- Passes torque from a thruster's shaft to its plastic propeller, and is the stop that the propeller is clamped against.
- Datum: the hub's rear face, on the axis, plus towards the tip.
- Hub: glass-filled nylon, 10.7 mm across, 4.03 mm bore, with a slot 2.8 mm wide and 1.8 mm deep right across its rear face.
- Shaft: 3.98 mm, with no shoulder here. It has one blind radial seat, 2.1 mm across, centred at −3.5, floor 1.15 mm from the axis.
- Loads: 375 N from the propeller's nut and 45 N of thrust, both towards the tail; 0.45 N m either way.
- It must come off with a hand key when the bearings are changed.
- Salt water. 2,000 a year.

The awkward load is the nut's, because the shaft has no shoulder to take it. An M3 set screw with a 2 mm dog point stands in the shaft's seat and carries nut, thrust and torque together, about 500 N. That is 500 / 3.14 = 160 MPa in shear on the point. The body is 9 mm across, so its wall gives the M3 thread 2.5 mm, and 7 mm long with the screw in the middle, at −3.5.

Torque leaves through two teeth, 2.5 mm wide and 1.5 mm high. They are shorter than the slot is deep, so the hub sits on the flat face and not on the teeth. Each pushes with about 70 N, roughly 18 MPa on the nylon. The clamped face sees about 11 MPa.

I turn it from 316, the bore reamed to 4 mm, then mill the teeth and drill and tap the screw's hole in a jig.

The model, in FreeCAD:

```python
"""Drive dog. The two teeth and the set screw lie along x.
z = 0 is its rear end, +z towards the tip; the brief's datum, the hub's rear face, is at z = 7."""

import FreeCAD as App
import Part
from FreeCAD import Vector

LEAD_IN = 0.3
SHAFT_D = 4
DOG_D = 9
DOG_L = 7
DOG_TOOTH_W = 2.5
DOG_TOOTH_H = 1.5
SET_SCREW_D = 3


def rim(part, diameter, z):
    """The circular edge of that diameter about the axis, at that height."""
    return [e for e in part.Edges if isinstance(e.Curve, Part.Circle) and abs(e.Curve.Radius - diameter / 2) < 1e-4 and (e.Curve.Center - Vector(0, 0, z)).Length < 1e-4]


dog = Part.makeCylinder(DOG_D / 2, DOG_L + DOG_TOOTH_H)
dog = dog.cut(Part.makeCylinder(SHAFT_D / 2, DOG_L + DOG_TOOTH_H + 2, Vector(0, 0, -1)))
dog = dog.makeChamfer(LEAD_IN, rim(dog, DOG_D, 0) + rim(dog, SHAFT_D, 0) + rim(dog, DOG_D, DOG_L + DOG_TOOTH_H))

# clear both sides of the teeth
for y in (DOG_TOOTH_W / 2, -DOG_TOOTH_W / 2 - DOG_D):
    dog = dog.cut(Part.makeBox(2 * DOG_D, DOG_D, 2 * DOG_TOOTH_H, Vector(-DOG_D, y, DOG_L)))

# set screw hole, from the bore out through the +x side
dog = dog.cut(Part.makeCylinder(SET_SCREW_D / 2, DOG_D, Vector(0, 0, DOG_L / 2), Vector(1, 0, 0)))

result = dog
Part.show(result)
```
